A turbomolecular pump needs 400 housings a year to enclose its rotor and join it to a chamber by an ISO-K 100 claw flange, with high vacuum inside, 1 bar outside and the inlet baked at up to 100 °C. Heights count from the joint with the base, which offers a 145.9 mm spigot 8 mm high, an O-ring of 2.5 mm cord round it, and eight M5 threads on 162 mm; a stack of rings, 145.9 mm outside and 139.2 mm inside, must be held down at 106 mm against a soft O-ring beneath it, while the 138 mm blades turn up to 105 mm and a 58 mm hub up to 109 mm. Just inside the inlet lies a 101.5 mm debris screen, 1.75 mm thick at its rim, under a centring ring that reaches 2 mm in; the inlet face may stand up to 183 mm high, and a fan stands 89 mm from the axis.

One piece of 6061-T6, turned from thick tube, leaves no joint between inlet and base that could leak. Bore, shoulder and joint face are cut in one chucking, so the ring stack stands square and central on the base.

The 146 mm bore steps in to 139.2 mm at 106 mm; that shoulder presses the stack down as the screws close the joint. A 3 mm lead-in at the bottom helps the bore over the rings.

The barrel's wall is 3 mm. Outside air loads it with only 0.1 x 74.5 / 3 = 2.5 MPa. Above the blades the inside narrows from 139.2 to 102 mm over 12 mm of height, so gas from the port can spread to the blade tips.

A 2 mm ledge with a 99 mm opening carries the screen, 4.5 mm below the inlet face. The 110 mm neck leaves 14 mm behind the flange for claws, which hook into a groove 2 mm deep. The whole is 147 mm high.

The model, in FreeCAD:

```python
"""Housing."""

import FreeCAD as App
import Part
from FreeCAD import Vector

EDGE = 0.5
LEAD_IN = 3
CLEAR = {2.5: 2.7, 3: 3.4, 4: 4.5, 5: 5.5}
GLAND_W = 3.3
GLAND_H = 1.9
BASE_D = 172
BOLT_PCD = 162
BOLT_N = 8
BARREL_D, BORE_D, FLANGE_T, BARREL_H, HOUSING_H = 152, 146, 12, 109, 147
NECK_D, NECK_Z, NECK_R, THROAT_Z, SHOULDER_Z = 110, 121, 2, 119, 106
INLET_BORE, LEDGE_T = 99, 2  # the ledge that carries the screen
ISO_D, ISO_T, ISO_RECESS, ISO_DEPTH = 130, 12, 102, 4.5  # ISO-K 100 flange, ISO 1609
CLAW_IN, CLAW_OUT, CLAW_DEPTH, CLAW_R = 115, 125, 2, 1.5  # ISO-K 100 claw groove
GAP = 1
SPACER_BORE = 139.2


def turned(*corners):
    """A body of revolution about z, through corners (diameter, height)."""
    points = [Vector(d / 2, 0, z) for d, z in corners]
    profile = Part.Face(Part.makePolygon(points + points[:1]))
    return profile.revolve(Vector(0, 0, 0), Vector(0, 0, 1), 360)


def rims(body, *corners):
    """The round edges at corners (diameter, height)."""
    return [e for e in body.Edges if isinstance(e.Curve, Part.Circle) for d, z in corners
            if abs(2 * e.Curve.Radius - d) < 0.01 and (e.Curve.Center - Vector(0, 0, z)).Length < 0.01]


back, ledge, gland = HOUSING_H - ISO_T, HOUSING_H - ISO_DEPTH, BORE_D + 2 * GLAND_W
housing = turned((gland, 0), (BASE_D, 0), (BASE_D, FLANGE_T), (BARREL_D, FLANGE_T), (BARREL_D, BARREL_H),
                 (NECK_D, NECK_Z), (NECK_D, back), (CLAW_IN, back), (CLAW_IN, back + CLAW_DEPTH),
                 (CLAW_OUT, back + CLAW_DEPTH), (CLAW_OUT, back), (ISO_D, back), (ISO_D, HOUSING_H),
                 (ISO_RECESS, HOUSING_H), (ISO_RECESS, ledge), (INLET_BORE, ledge), (INLET_BORE, ledge - LEDGE_T),
                 (ISO_RECESS, ledge - LEDGE_T), (ISO_RECESS, THROAT_Z), (SPACER_BORE, SHOULDER_Z + GAP),
                 (SPACER_BORE, SHOULDER_Z), (BORE_D, SHOULDER_Z), (BORE_D, GLAND_H + LEAD_IN),
                 (BORE_D + 2 * EDGE, GLAND_H), (gland, GLAND_H))
housing = housing.makeFillet(CLAW_R, rims(housing, (CLAW_IN, back + CLAW_DEPTH), (CLAW_OUT, back + CLAW_DEPTH)))
housing = housing.makeFillet(NECK_R, rims(housing, (NECK_D, NECK_Z)))
housing = housing.makeChamfer(EDGE, rims(housing, (BASE_D, 0), (BASE_D, FLANGE_T), (ISO_D, HOUSING_H)))
hole = Part.makeCylinder(CLEAR[5] / 2, FLANGE_T, Vector(BOLT_PCD / 2, 0, 0))
housing = housing.cut([hole.rotated(Vector(0, 0, 0), Vector(0, 0, 1), i * 360 / BOLT_N) for i in range(BOLT_N)])

result = housing
Part.show(result)
```
